This catch on a freeze dryer's cabinet receives the door's latch tongue, draws the door in against its gasket and stops the tongue when shut. From the latch axis and the cabinet's front face, the tongue is 20 mm wide, 47 mm long and 6 mm thick, swings down through a quarter turn to 7° below horizontal, and ends with its front 51.7 mm forward after arriving up to 6 mm further out, while pushing the catch outwards with up to 170 N. The catch reaches out through a slot 5 × 70 mm, centred 42 mm beside the axis and 5 mm below it, in the 1.5 mm front sheet; in the 5 mm post behind, the slot is 12 mm wide, from 34 to 46 mm beside the axis. The catch mounts on the post's flat rear face, 6.5 mm behind the front, with two M4 screws from outside, 14 mm beside the axis and 11 mm above and 21 mm below it; the handle sweeps past 96 mm forward, and 150 are made a year.

The tongue rubs on the catch at every closing, and paint would wear off, so it is bare stainless 304. A 4 mm sheet passes the 5 mm slot. It is laser-cut, bent once, tapped, tumbled and passivated.

The hook opens upwards to meet the falling tongue. Its ramp draws in 7 mm over 19 mm of height, which catches a door standing 6 mm out. Then comes a flat of about 18 mm, parallel to the door, where the gasket's push cannot turn the tongue back. The notch is 16 mm wide, and its floor stops the tongue at 7°.

The finger is 11.3 mm deep at its root. With 170 N at the ramp's end, 18.5 mm higher, it sees 170 × 18.5 / (4 × 11.3² / 6) = 37 MPa.

Behind the front, a foot 42 mm wide and 54 mm high folds towards the latch with a 5 mm inside radius. Its two M4 threads need no loose nuts behind the panel.

The part in CadQuery (millimetres):

```python
"""Keeper.

x runs inwards from the cabinet's front face, y runs up from 5 mm below the latch axis,
and z runs away from the latch, from the sheet's outer face, 44 mm beside that axis.
LATCH_X, KEEPER_X and KEEPER_SCREW are measured from the cabinet's middle.
"""

from math import cos, radians, sin, tan
import cadquery as cq

FRONT_T = 1.5
POST_T = 5
DOOR_Y = -64
LATCH_X = 293
LATCH_TILT = 7
ROSE_L = 11.5
WAVE_GAP = 0.8
TONGUE_W = 20
TONGUE_DEEP = ROSE_L + WAVE_GAP
KEEPER_X = 333
KEEPER_T = 4
KEEPER_H = 54
KEEPER_Z = -5
KEEPER_Y, KEEPER_BEND, KEEPER_FOOT, KEEPER_SCREW, KEEPER_PITCH = -63, 5, 42, 307, 32
RAMP_RISE, RAMP_L, NOTCH_W = 7, 19, 16


def flange(root, t, span, height, r):
    """A square bend and its leg; the bend starts at root on the sheet's outer face."""
    outer = r + t
    c = sin(radians(45))
    return (
        cq.Workplane("XZ", origin=root)
        .moveTo(0, 0)
        .threePointArc((outer * c, outer * c - outer), (outer, -outer))
        .lineTo(outer, -height)
        .lineTo(r, -height)
        .lineTo(r, -outer)
        .threePointArc((r * c, r * c - outer), (0, -t))
        .close()
        .extrude(span / 2, both=True)
    )


hook, top = DOOR_Y + TONGUE_DEEP, KEEPER_H / 2
root = FRONT_T + POST_T - KEEPER_BEND
rest = -KEEPER_Z - TONGUE_W / 2 / cos(radians(LATCH_TILT)) - (KEEPER_X + KEEPER_T - LATCH_X) * tan(radians(LATCH_TILT))

# the ramp draws the door in, and ends on a flat
plate = (
    cq.Workplane("XY")
    .polyline([
        (KEEPER_Y, -top), (root, -top), (root, top), (hook + NOTCH_W, top), (hook + NOTCH_W, rest), (hook, rest),
        (hook, top - RAMP_L), (hook - RAMP_RISE, top), (KEEPER_Y, top),
    ])
    .close()
    .extrude(-KEEPER_T)
    .edges("|Z").edges("<X")
    .fillet(3)
)

# Holes for fasteners
screws = (
    cq.Workplane("YZ", origin=(0, 0, KEEPER_SCREW - KEEPER_X - KEEPER_T))
    .rarray(KEEPER_PITCH, 1, 2, 1)
    .circle(4 / 2)
    .extrude(12, both=True)
)

result = plate.union(flange((root, 0, 0), KEEPER_T, KEEPER_H, KEEPER_FOOT, KEEPER_BEND)).cut(screws)
```
